Below the touch screen of a packaging machine sits a narrow operator panel with eight push buttons and an emergency stop. Design its front.

Positions are from the middle of the front face.

- Nine buttons in a row, 50 mm apart, the middle one at 0. Each has a 19 mm threaded body and is held by a nut from behind.
- A circuit board of 450 × 46 mm lies 20 mm behind the front on standoffs with 4.2 mm bodies, pressed in at (±175, ±17), (−75, −17), (−25, 17), (25, −17) and (75, 17).
- A powder-coated rear cover, 546 mm wide and 59.2 mm high before coating, closes the back and both ends. It takes M6 screws from below at ±240 mm, 30 mm behind the front face.
- The screen above is 546 mm wide, and the two should line up.
- People thump the stop button, and the panel is wiped with wet cloths.

The rear cover brings the ends, so the front needs only a face, a top and a bottom. That is a channel with two bends, laser-cut from 1.9 mm S235 and powder-coated to stand the wet cloths. It is 546 mm long to match the screen, 64 mm high to go over the 59.2 mm cover, and 50 mm deep.

A front 63 mm high wouldn't slip over the cover. Inside it would measure 63 − 2 × 1.9 = 59.2 mm, just the cover's height, and the powder on the four faces that meet, about 0.08 mm each, would make it 0.3 mm too tight. At 64 mm it measures 60.2 mm inside, which leaves 0.7 mm of room after coating.

The two long flanges stiffen the face right beside the buttons, so a thump on the stop button doesn't dent it. Between them 60 mm stays free, enough for the 46 mm board and the inside of the bends.

The button holes are 19.2 mm. Eight 4.2 mm holes take the standoffs. These holes and the buttons' are cut in one laser run, so buttons and board line up without adjustment. The only other holes are two of 6.6 mm in the lower flange, where the cover's screws stay out of the operator's sight.

The part in OpenSCAD (millimetres):

```openscad
// Button bar.

$fn = 96;

THIN = 1.9;
BEND_R = 2.5;
CLEAR_6 = 6.6;
SCREEN_W = 546;
BUTTON_BAR_H = 64;  // slips over the rear cover of 59.2, with powder on both
BUTTON_BAR_D = 50;
BUTTON_PITCH = 50;
BUTTON_D = 19;
BUTTON_BAR_HOLE = 240;
BUTTON_X = [for (k = [0:8]) (k - 4) * BUTTON_PITCH];  // the last is the stop button
BOARD_HOLES = concat(
    [for (x = [-175, 175], y = [-17, 17]) [x, y]],
    [[-75, -17], [-25, 17], [25, -17], [75, 17]]
);
BOTH = [1, -1];
eps = 0.01;

setback = BEND_R + THIN;

// Drills down from z = 0.
module drill(d, depth) {
    translate([0, 0, -depth - eps])
        cylinder(d = d, h = depth + 2 * eps);
}

// One skin of the folded sheet, with bends of radius r, filled down to the given depth.
module bend_outline(r, depth) {
    y = BUTTON_BAR_H / 2 - setback;
    hull() {
        for (side = BOTH)
            translate([side * y, -setback])
                circle(r);
        translate([-y - r, -depth])
            square([2 * (y + r), depth - setback]);
    }
}

// A panel with a flange down each long side.
module tray() {
    rotate([90, 0, 90])
        linear_extrude(SCREEN_W, center = true)
            difference() {
                bend_outline(setback, BUTTON_BAR_D);
                bend_outline(BEND_R, BUTTON_BAR_D + eps);
            }
}

difference() {
    tray();
    for (x = BUTTON_X)
        translate([x, 0, 0])
            drill(BUTTON_D + 0.2, THIN);
    for (p = BOARD_HOLES)
        translate(p)
            drill(4.2, THIN);
    for (side = BOTH)
        translate([side * BUTTON_BAR_HOLE, -BUTTON_BAR_H / 2, 20 - BUTTON_BAR_D])
            rotate([90, 0, 0])
                drill(CLEAR_6, THIN);
}
```
